The shell closes the top and rear of a round floor-cleaning robot. Datum: floor under the centre; x forward, y left, z up, mm.

- Frame: pillar tops at z 89, at (139, ±70), (77, ±136.5), (-24, ±162), (-123, ±96), (52, 38). Two 4 mm posts at (114, ±35), ending at z 90, locate the shell. A shelf with its top at z 71 passes a 2.9 mm screw up into the shell at (-74, -150.6). The turret's 4 mm lead screw ends at z 88.5, at (115, 51).
- Cover: rests at z 92.9, with 4 mm pegs at (-60, ±120). Four 6 x 2 mm magnets at (100, ±100) and (-95, ±110) stand out 0.4 mm below it and hold it to four like them in the shell.
- Passing upward: 66 mm turret about (95, 0); bin, x -36 to 56, y -36 to 27, with 13 mm wide hooks on its lid that reach x -38.1 and 58.3 at y -4.5; water tank behind x -117, y ±60.
- Right: a mop hood of radius 31.3 about (-75, z 22.5) slides out, with a small roller's housing of radius 9.8 about (-103.4, z 17) on its rear; 20 mm loudspeaker at x -39, z 59.5.
- Rear: tank drawer and charging strip, y ±68, up to z 83.5.
- Front: bumper tabs slide below z 86.7.
- Each wheel arm pushes up with up to 40 N at (14, ±136).
- 200,000 a year.

One moulding in PC-ABS gives both the top plate and the rear skirt. The plate is 3.6 mm thick, because it ties nine pillars together and takes the wheel arms' push on two pads. The skirt is 2.4 mm, with 0.55° of draft.

Screw heads are sunk to z 90.4, which leaves 1.4 mm under them and keeps them below the cover. One locating post has a 4.2 mm hole and the other a slot with 0.3 mm of float each way, so shrinkage cannot jam the shell on the posts. The nine screws need room too: 3.2 mm holes would give a 2.9 mm screw 0.15 mm each way, while shrinkage that differs by 0.1% over the 271 mm from the fixed post to (-123, -96) makes 0.27 mm. Their holes are therefore 3.8 mm, which gives 0.45 mm and still seats the 5.5 mm heads.

The cover's pegs get the same treatment, with 1 mm of float. The cover's magnets enter the shell's 6.05 mm magnet holes by 0.4 mm. At that width they would have 0.025 mm of play each way, which would undo the pegs' float and could keep the cover from seating. Above z 92.5 these holes are therefore opened to 8 mm, which gives the magnets 1 mm each way too.

The cover rests on a rib only 0.3 mm high instead of the whole plate. The mop's arch has a radius of 32.3 mm, 1 mm clear of the hood's round part. It is widened at the rear for the small roller's housing, which it clears by 0.5 mm. Five slots let out the loudspeaker's sound; a slide forms them from the right. A rim under the plate's front edge holds the bumper's tabs down.

The model, in build123d:

```python
"""Top shell."""

import math
from build123d import *

DRAFT = 0.55
PIN_DRAFT = 0.8
WALL = 3
PILOT, TOP_CLEAR = 2.4, 3.8  # for tapping screws 2.9; the top screws' holes also take up unlike shrinkage
PIN_FLOAT, SHELL_FLOAT = 0.3, 1  # to each side, in slots that take up unlike shrinkage: between near pins, and across the body
SHELL_R, SHELL_WALL, SHELL_BOTTOM, SHELL_END = 174, 2.4, 20.5, -14
DECK_R = 165
TOP, TOP_FACE, TOP_SEAT = 89, 92.6, 90.4  # the top shell's plate
LID = 92.9
LID_PEGS, MAGNET_H, MAGNET_Z = [(-60, 120), (-60, -120)], 2, 92.5
BAY_REAR = -114
BAY_SHELF = 68
TOP_POSTS = [(x, s * y) for x, y in ((139, 70), (77, 136.5), (-24, 162), (-123, 96)) for s in (1, -1)]
BAY_POST = (52, 38)
ARCH_SCREW = (-74, -150.6)  # holds the shell over the mop's way out
MAGNETS = [(x, s * y) for x, y in ((100, 100), (-95, 110)) for s in (1, -1)]
BUMPER_TRAVEL = 3
TAB_Z = 85.4
SPEAKER_X, SPEAKER_Z, SPEAKER_PITCH, SPEAKER_SLOTS = -39, 59.5, 3.2, (11, 16, 18, 16, 11)
WHEEL_D = 71
AXLE_Z = WHEEL_D / 2
CASE_Y = 130.2
CASE_SCREWS = [(48, 42), (14, 50.3)]
MOP_X = -75
MOP_Z = 36.5
MOP_LIFT = 14
TURRET_X = 95
TURRET_D = 66
TURRET_GUIDES = [(114, 35), (114, -35)]
TURRET_SCREW = (115, 51)
BIN = (-35.8, 56, -36, 27)
BIN_HOOK_Y = -4.5
BIN_HOOK_W = 12
PANEL_Y = 68
STRIP_TOP = 83.5
CONTACT_Y = 41.5
PLUG_HATCH = (-84, -52, -141, -123)  # under the lid: the leads of the speaker and the contacts are plugged in here once the shell is on
SIDE = Plane.XZ


def polar(r, angle, centre=(0, 0)):
    return centre[0] + r * math.cos(math.radians(angle)), centre[1] + r * math.sin(math.radians(angle))


def heading(a, b):
    return math.degrees(math.atan2(b[1] - a[1], b[0] - a[0]))


def disc(d, *centres):
    return [Face(Wire.make_circle(d / 2, Plane((*c[:2], 0)))) for c in centres or [(0, 0)]]


def outline(corners, r=0):
    area = sum(a[0] * b[1] - a[1] * b[0] for a, b in zip(corners, [*corners[1:], corners[0]]))
    face = Face(Wire.make_polygon(corners if area > 0 else corners[::-1]))
    return [face.fillet_2d(r, face.vertices()) if r else face]


def rect(x0, x1, y0, y1, r=0, grow=0):
    (x0, x1), (y0, y1) = sorted((x0, x1)), sorted((y0, y1))
    return outline([(x0 - grow, y0 - grow), (x1 + grow, y0 - grow), (x1 + grow, y1 + grow), (x0 - grow, y1 + grow)], r)


def centred(w, h, r=0, at=(0, 0), angle=0):
    return placed(rect(-w / 2, w / 2, -h / 2, h / 2, r), at, angle)


def placed(sketch, at=(0, 0), angle=0):
    return [Location((*at[:2], 0), (0, 0, angle)) * f for f in sketch]


def belt(*circles, grow=0):
    """The outline of a belt round circles (x, y, r), given anticlockwise."""
    circles = [(x, y, r + grow) for x, y, r in circles]
    pairs = list(zip(circles, [*circles[1:], circles[0]]))
    normals = [heading(a, b) - math.degrees(math.acos((a[2] - b[2]) / math.dist(a[:2], b[:2]))) for a, b in pairs]
    edges = []
    for (a, b), before, n in zip(pairs, [normals[-1], *normals], normals):
        edges.append(Edge.make_three_point_arc(*(polar(a[2], before + (n - before) % 360 * t, a) for t in (0, 0.5, 1))))
        edges.append(Edge.make_line(polar(a[2], n, a), polar(b[2], n, b)))
    return [Face(Wire(edges))]


def slot(d, at, datum, play):
    """A hole that is drawn out by `play` toward the datum and away from it."""
    return belt(*((*polar(s * play, heading(at, datum), at), d / 2) for s in (1, -1)))


def faces_of(result):
    return [f for shape in (result if isinstance(result, list) else [result]) for f in shape.clean().faces()]


def merged(sketch):
    return faces_of(sketch[0].fuse(*sketch[1:]))


def less(sketch, cutters):
    return [g for f in sketch for g in faces_of(f.cut(*cutters))]


def common(sketch, other):
    return [h for f in sketch for g in other for h in faces_of(f.intersect(g) or [])]


def ring(outer, inner, *centres):
    return less(disc(outer, *centres), disc(inner, *centres))


def extruded(sketch, z0, z1, draft=0.0, plane=Plane.XY):
    """Solids with the sketch's outline at z0, which narrow toward z1 by the draft."""
    solids = []
    for face in sketch:
        solid = Solid.extrude(Pos(0, 0, z0) * face, (0, 0, z1 - z0))
        if draft:
            walls = [f for f in solid.faces() if abs(f.normal_at().Z) < 0.5]
            solid = solid.draft(walls, Plane((0, 0, z0), z_dir=(0, 0, math.copysign(1, z1 - z0))), draft)
        solids.append(plane.location * solid)
    return solids


def boss(sketch, z0, z1, plane=Plane.XY, draft=DRAFT):
    add(extruded(sketch, z0, z1, draft, plane))


def pocket(sketch, z0, z1, plane=Plane.XY, draft=DRAFT):
    add(extruded(sketch, z0, z1, draft, plane), mode=Mode.SUBTRACT)


def plate(sketch, z0, z1, plane=Plane.XY):
    boss(sketch, z0, z1, plane, 0)


def hole(sketch, z0, z1, plane=Plane.XY):
    pocket(sketch, z0, z1, plane, 0)


def pilots(d, centres, mouth, floor, plane=Plane.XY):
    """Deep holes for tapping screws: drafted, and d across half-way down."""
    pocket(disc(d + abs(mouth - floor) * math.tan(math.radians(PIN_DRAFT)), *centres), mouth, floor, plane, PIN_DRAFT)


def both(sketch):
    return sketch + [-f.mirror(Plane.XZ) for f in sketch]


def deck_circle(grow=0):
    return disc(2 * (DECK_R + grow), (-BUMPER_TRAVEL, 0))


def arch():
    """The opening through which the lowered mop goes out."""
    z = MOP_Z - MOP_LIFT
    return merged(common(disc(64.6, (MOP_X, z)), rect(-200, 0, z + 1, 99)) + outline([(-114.6, 19), (-42.6, 19), (-42.72, z + 1.5), (-106, z + 7.5), (-110.1, z + 2.8)]))


def speaker_slots():
    return [f for k, w in enumerate(SPEAKER_SLOTS) for f in centred(w, 1.8, 0.85, (SPEAKER_X, SPEAKER_Z + SPEAKER_PITCH * (k - 2)))]


def bin_hooks(out, grow=0):
    return rect(BIN[0] - out, BIN[1] + out, BIN_HOOK_Y - BIN_HOOK_W / 2 - grow, BIN_HOOK_Y + BIN_HOOK_W / 2 + grow)


def clean_outline(grow=0, r=0):
    face, = less(common(disc(2 * (166.5 + grow)), rect(-180, BAY_REAR - 3.4 + grow, -60 - grow, 60 + grow)), both(disc(28 - 2 * grow, (-170, CONTACT_Y + 1))))  # with room for the contacts' leads
    return [face.fillet_2d(r, [v for v in face.vertices() if abs(v.Y) > 1]) if r else face]


with BuildPart() as shell:
    rear = rect(-200, SHELL_END, -200, 200)
    boss(common(disc(2 * SHELL_R), rear), SHELL_BOTTOM, TOP_FACE)
    pocket(merged(common(disc(2 * (SHELL_R - SHELL_WALL)), rect(-200, SHELL_END - SHELL_WALL, -200, 200)) + rect(SHELL_END - 9, 0, -169.4, 169.4)), SHELL_BOTTOM, TOP)
    plate(common(deck_circle(), rect(SHELL_END - 2, 200, -200, 200)), TOP, TOP_FACE)
    plate(common(less(deck_circle(), deck_circle(-2.2)), rect(20, 200, -200, 200)), TOP, TAB_Z + 1.4)  # holds the bumper's tabs down
    plate(both(centred(8, 12, 2, (CASE_SCREWS[1][0], CASE_Y + 6))), TOP, AXLE_Z + CASE_SCREWS[1][1] + 3)  # the body's weight lies on the arms here
    hole(arch(), 100, 190, SIDE)
    pocket(rect(-190, -150, -PANEL_Y - 0.9, PANEL_Y + 0.9), SHELL_BOTTOM, STRIP_TOP)
    hole(speaker_slots(), 160, 190, SIDE)
    hole(common(ring(400, 2 * SHELL_R - 7), rect(-200, 0, -26, 26)), TOP_FACE - 1.6, TOP_FACE)  # a finger gets under the lid here
    boss(common(belt((*ARCH_SCREW, 3.1), (*polar(SHELL_R, heading((0, 0), ARCH_SCREW)), 3.1)), disc(2 * SHELL_R - 3)), TOP, BAY_SHELF + WALL)
    pilots(PILOT, [ARCH_SCREW], BAY_SHELF + WALL, BAY_SHELF + 12)
    # under the lid
    plate(merged(less(ring(292, 285), rect(40, 200, -45, 45)) + disc(10, *MAGNETS)), TOP_FACE, LID)  # the lid lies on this rib
    hole(disc(6.05, *MAGNETS) + disc(4.4, LID_PEGS[0]) + slot(4.4, LID_PEGS[1], LID_PEGS[0], SHELL_FLOAT), LID, MAGNET_Z - MAGNET_H)
    hole(disc(6 + 2 * SHELL_FLOAT, *MAGNETS), LID, MAGNET_Z)  # the lid's magnets reach in here, and float as its pegs do
    hole(disc(TURRET_D + 1.5, (TURRET_X, 0)) + merged(rect(*BIN, 4, 0.9) + bin_hooks(3, 1)) + clean_outline(0.5) + rect(*PLUG_HATCH, 4), TOP - 3, LID)
    hole(disc(TOP_CLEAR, *TOP_POSTS, BAY_POST), TOP, LID)
    hole(disc(6.4, *TOP_POSTS, BAY_POST), TOP_SEAT, LID)
    hole(disc(4.2, TURRET_GUIDES[0]) + slot(4.2, TURRET_GUIDES[1], TURRET_GUIDES[0], PIN_FLOAT) + disc(4.6, TURRET_SCREW), TOP, TOP + 1.2)

result = shell.part
```
